The drop-down oven door of a kitchen range needs a handle that a cook can grip with an oven glove. The door's front is flat and 750 mm wide. It offers two stiffened points, 574 mm apart on a level line, each with a 6.6 mm hole reached from inside the door. The handle must take 180 N at its middle, pulling or pressing in any direction, and may stand out 80 mm at most from the door. It is wiped daily, often with wet and greasy hands, and is warmed by the door. Production is 20,000 a year.

I bend one tube into a wide U whose ends stand directly on the door, so there are no separate feet to cast or fix. The tube is stainless steel 304, 25 × 1.5 mm, polished; there is no coating to wear off.

Its axis is 50 mm from the door. That leaves 37.5 mm for a gloved hand and makes the handle stand out 62.5 mm, inside the limit. With 180 N at mid-span the stress is 180 × 574 / 4 / 614 = 42 MPa, so the wall could be thinner for strength alone.

The bends have a 38 mm radius, about one and a half diameters. They leave 12 mm of straight tube at each end. This is just enough for an 11 mm threaded insert, pressed in to take an M6 screw from inside the door, so no fastener shows. Pressing down with 90 N a side at 50 mm makes 4.5 Nm at each foot, which the tube's 25 mm end spreads over the door.

The model, in CadQuery:

```python
"""Oven handle."""

import cadquery as cq

HANDLE_D, HANDLE_WALL, HANDLE_OUT, HANDLE_BEND = 25, 1.5, 50, 38
OVEN_HANDLE = 574


def handle_path(span, radius):
    x = span / 2
    return (
        cq.Workplane("XY")
        .moveTo(-x, 0)
        .lineTo(-x, -HANDLE_OUT + radius)
        .tangentArcPoint((-x + radius, -HANDLE_OUT), relative=False)
        .lineTo(x - radius, -HANDLE_OUT)
        .tangentArcPoint((x, -HANDLE_OUT + radius), relative=False)
        .lineTo(x, 0)
    )


d = HANDLE_D
wall = HANDLE_WALL

result = (
    cq.Workplane("XZ", origin=(-OVEN_HANDLE / 2, 0, 0))
    .circle(d / 2)
    .circle(d / 2 - wall)
    .sweep(handle_path(OVEN_HANDLE, HANDLE_BEND))
)
```
